- Sets the slip torque of the clutch in a robot's neck by pressing a stack of springs against a plate.
- Datum: the plate's underside, z = 0, on the spindle's axis.
- Spindle: aluminium, external thread M33 x 1 from z = -9 to 0, with two flats 31 mm apart milled along it.
- Springs: four nested wave washers, 35 mm bore, 41.6 outside, 0.5 thick each. The stack is 5.5 mm high when free, 3.5 at the wanted 300 N and 2.0 when flat. They need centring, and must not be crushed flat.
- A fixed 42 mm bore surrounds everything below z = -4. A fixed snap ring lies at -7.5.
- Adjusted once with a thin spanner from below, before the bearings go on, then secured with thread locker.
- 1,000 a year.

It is a thin ring with a fine thread, turned from free-cutting brass, which does not seize on the aluminium spindle. With springs of 300 / 2 = 150 N/mm and a 1 mm pitch, a quarter turn changes the force by about 38 N, or an eighth. That is fine enough to set the torque.

The body is 41 mm across, 0.5 mm clear of the bore all round, and 3 mm high. Its lower face ends at -6.5, 1 mm over the snap ring.

A spigot 34.7 mm across rises 2.2 mm into the washers and centres them. Being 0.2 mm longer than the flat stack, it meets the plate first and saves the springs from being crushed. It also lengthens the thread to 5.2 mm.

Two flats 38 mm apart and 2 mm high are milled at the lower end, where the spanner comes from.

CAD program (CadQuery, mm):

```python
"""Pan clutch nut. M33 x 1; its origin is the washers' seat. The spigot centres them, and meets the plate before they are flat."""

import cadquery as cq

GEAR_SEAT_D = 33
PAN_NUT, PAN_NUT_SPIGOT, PAN_NUT_FLATS = (41, 3), (34.7, 2.2), (38, 2)  # across and high


def two_flats(across, z, high):
    """What is milled off a round piece to leave two flats, toward +y and -y."""
    return (
        cq.Workplane("XY")
        .workplane(offset=z)
        .rarray(1, 2 * across, 1, 2)
        .rect(across, across)
        .extrude(high)
    )


(d, high), (spigot, long) = PAN_NUT, PAN_NUT_SPIGOT

nut = (
    cq.Workplane("XY")
    .circle(d / 2)
    .extrude(-high)
    .faces("<Z")
    .edges()
    .chamfer(0.3)
)
nut = nut.union(
    cq.Workplane("XY")
    .workplane(offset=-high / 2)
    .circle(spigot / 2)
    .extrude(high / 2 + long)
    .faces(">Z")
    .edges()
    .chamfer(0.3)
)
nut = nut.cut(cq.Workplane("XY").workplane(offset=-high).circle(GEAR_SEAT_D / 2).extrude(high + long))
nut = nut.cut(two_flats(PAN_NUT_FLATS[0], -high, PAN_NUT_FLATS[1]))

result = nut
```
